The top of the grinder's tailstock needs a lid that keeps coolant and grit out of its bores and holds down the lever's shaft. We build 120 a year.

Measure x back from the tailstock's front face and y from the quill's axis toward the wheel. The flat top reaches to x 230 and from y -60 to 36. It has M6 threads at x 90 and 215, y -45 and 27.

The 16 mm lever shaft rises at (134, -34). Its 30 mm step ends 0.1 mm below the top. The lever's hub turns 4.2 mm above the top. A hand may lift the lever with 100 N.

A guide pin is pressed into an open 6 mm hole at (75, 0). An M8 oil cup screws in at (182, 0). Behind the tailstock a 60 mm spring cap sticks out by 12 mm, 2 mm lower than the top. A splash hood ends at x 52.

The lid is a flat plate, laser cut from mild steel and painted. It is 3 mm thick, which leaves a nominal 1.2 mm under the lever's hub. The sheet may be 0.2 mm over its size and the paint on both faces adds about 0.1 mm, so about 0.9 mm is left at worst. A 4 mm sheet would leave a nominal 0.2 mm, less than those two take up, and the hub could rub or jam on the lid.

The 16.5 mm hole lets the lever's shaft through but not its 30 mm step, so the shaft cannot rise. Lifting with 100 N, between screws 125 mm apart, bends the plate with 100 x 44 x 81 / 125 = 2850 N mm. Across the hole the section is (100 - 16.5) x 3² / 6 = 125 mm³, so the stress is 23 MPa, far below the 235 MPa at which mild steel yields.

The front edge is at x 56, 4 mm behind the hood. That still covers the guide pin's hole, so the pin cannot work its way out.

At the rear the plate runs on to x 250 and roofs the spring cap, which ends at 242. It projects 2 mm at both sides, so that drips fall clear of the joint.

The other holes fit the four screws and the oil cup.

CAD program (CadQuery, mm):

```python
"""Tailstock plate."""

import cadquery as cq

CLEAR = {4: 4.5, 5: 5.5, 6: 6.6, 8: 9, 10: 11, 12: 13.5, 16: 17.5}
MODULE = 1.5
PINION_TEETH = 17
TAIL_L = 230
TAIL_Y = (-60, 36)
QUILL_D = 45
QUILL_RACK = (134, MODULE - QUILL_D / 2)
LEVER_AT = (QUILL_RACK[0], QUILL_RACK[1] - MODULE * PINION_TEETH / 2)
TAIL_PLATE_SCREWS = [(x, y) for x in (90, 215) for y in (-45, 27)]
OIL_CUP_AT = (182, 0)

result = (
    cq.Workplane("XY")
    .box(TAIL_L + 20 - 56, TAIL_Y[1] - TAIL_Y[0] + 4, 3, centered=False)
    .translate((56, TAIL_Y[0] - 2, 0))
    .edges("|Z")
    .fillet(4)
    .faces(">Z")
    .workplane(origin=(0, 0, 0))
    .pushPoints([LEVER_AT])
    .hole(16.5)
    .pushPoints([OIL_CUP_AT])
    .hole(CLEAR[8])
    .pushPoints(TAIL_PLATE_SCREWS)
    .hole(CLEAR[6])
)
```
